A clamping jaw for layers of concrete blocks has a long bar at the bottom and a header at the top, joined by two upright cheeks. This plate closes the jaw's back.

Heights are from the top of the bar.

- Bar: 100 mm deep, 920 mm long, hollow section.
- Cheeks: 15 mm thick, outer faces 640 mm apart. Their back edges start 72 mm behind their front edges and lean outward by 10°, up to a height of 505 mm.
- Grip: 16 kN against the bar, 40 mm below its top. A proud block may take all of it near one end, and the cheeks must not rack.
- The jaw is carried and accelerated with each layer, so spare weight is unwelcome.
- Welded for good; 60 a year.

The cheeks can carry the bending themselves: at a height of 350 mm the moment is 16 kN × 390 mm = 6.2 kN m, about 70 MPa in the two of them. This plate's work is to tie them together when the grip comes off centre.

That asks for a sheet across the full 640 mm, welded down both cheeks. I cut it by laser from 12 mm S235, 511 mm along the slope. At the foot it flares at 45° to 730 mm, which lengthens the weld on the bar by 90 mm.

The middle does less, so two windows, each 390 mm wide, come out of it: one 55 mm high near the foot and one 235 mm high above. They save 10.6 kg of about 31 kg. What remains is a 125 mm band along each cheek, a 40 mm bar between the windows and a deep band at the top. The windows' corners are rounded at 12 mm.

The model, in CadQuery:

```python
"""Main jaw plate."""

import cadquery as cq

JAW_BAR = (100, 80, 8)
MAIN_Z = 1795
JAW_Z = 1270
JAW_W = 640
JAW_T = 12
JAW_FLARE = 45
CHEEK_Z = JAW_Z + JAW_BAR[1]
WINDOW_W = 390
WINDOW_R = 12
LOW_WINDOW = (20, 75)
MAIN_WINDOW = (115, 350)
HEADER_H = 120
LINK_GAP = 6
level = MAIN_Z
window = MAIN_WINDOW

height = level + HEADER_H / 2 - CHEEK_Z + LINK_GAP

plate = (
    cq.Workplane("YZ")
    .polyline([
        (-JAW_W / 2 - JAW_FLARE, 0),
        (JAW_W / 2 + JAW_FLARE, 0),
        (JAW_W / 2, JAW_FLARE),
        (JAW_W / 2, height),
        (-JAW_W / 2, height),
        (-JAW_W / 2, JAW_FLARE),
    ])
    .close()
    .extrude(JAW_T)
)

for low, high in (LOW_WINDOW, window):
    opening = (
        cq.Workplane("YZ")
        .center(0, (low + high) / 2)
        .rect(WINDOW_W, high - low)
        .extrude(JAW_T)
        .edges("|X")
        .fillet(WINDOW_R)
    )
    plate = plate.cut(opening)

result = plate
```
